Three gearmotors in a robot's elbow drive its wrist through shafts in the upper arm. One part carries all three and shuts the motors' pressurized room off from the arm, where paint hoses run.

Positions are from the arm's axis:
- It lies on the floor of a machined pocket, 206 mm square with 79 mm corner radii. Four M5 threads, 10 mm deep, lie on a 193 mm circle, on the pocket's two centre lines.
- Gearbox axes at (-54.8, -54.8), (-54.8, 54.8) and (54.8, -54.8).
- Each gearbox has a 40 mm pilot, 3 mm long, and four M5 threads, 10 mm deep, on a 52 mm circle, in line with the pocket's sides.
- Each gearmotor weighs 3.2 kg and gives up to 46 N m.
- The shafts' gears need their centres held accurately.
- 300 a year; joints are sealed with liquid gasket.

Three shafts have to line up with gears at the far end of the arm, so all three pilots are milled in one set-up in one plate. It is aluminium 6061-T6, because it rides on the moving arm. The blank is cut by laser, the screw holes are drilled in a jig, and rim and pilots are milled.

The rim is 205.8 mm square with 79 mm corners. That leaves 0.1 mm a side in the pocket, which centres the plate and leaves a thin joint to seal.

The plate is 12.7 mm thick. An M5 x 20 screw then reaches 7.3 mm into a gearbox or the arm, within the 10 mm threads. Each gearbox's torque puts 46 / (4 x 0.026) = 440 N on a screw, which friction under the heads can hold. The 40 mm pilot holes go right through, so the output shafts pass, and the fourth corner stays closed.

CAD program (OpenSCAD, mm):

```openscad
// Motor plate.

$fn = 192;

eps = 0.01;

CLEAR_5 = 5.5;
WRIST_MODULE = 1.25;
RING_TEETH = 101;
WRIST_PINION_TEETH = 23;
SHAFT_R = WRIST_MODULE * (RING_TEETH + WRIST_PINION_TEETH) / 2;
SHAFT_ANGLES = [225, 135, 315];
SHAFTS = [for (a = SHAFT_ANGLES) polar(SHAFT_R, a)];
PLATE_X = [187.3, 200];  // the motor plate shuts the pressurized room off from the hoses
PLATE = [206, 206, 79];
PLATE_SCREWS = circle_of(193, 4);
GEARHEAD_PILOT = 40;
GEARHEAD_SCREWS = circle_of(52, 4);
PLATE_HOLES = concat(PLATE_SCREWS, [for (shaft = SHAFTS, p = GEARHEAD_SCREWS) shaft + p]);

t = PLATE_X[1] - PLATE_X[0];

function polar(r, angle) = [r * cos(angle), r * sin(angle)];

function circle_of(d, count, first = 0) =
    [for (k = [0 : count - 1]) polar(d / 2, first + 360 * k / count)];

module bores(d, z0, z1, at) {
    for (p = at)
        translate([p[0], p[1], z0 - eps])
            cylinder(d = d, h = z1 - z0 + 2 * eps);
}

module pad(w, h, r) {
    offset(r = r)
        square([w - 2 * r, h - 2 * r], center = true);
}

difference() {
    linear_extrude(height = t)
        pad(PLATE[0] - 0.2, PLATE[1] - 0.2, PLATE[2]);
    bores(GEARHEAD_PILOT, 0, t, SHAFTS);
    bores(CLEAR_5, 0, t, PLATE_HOLES);
}
```
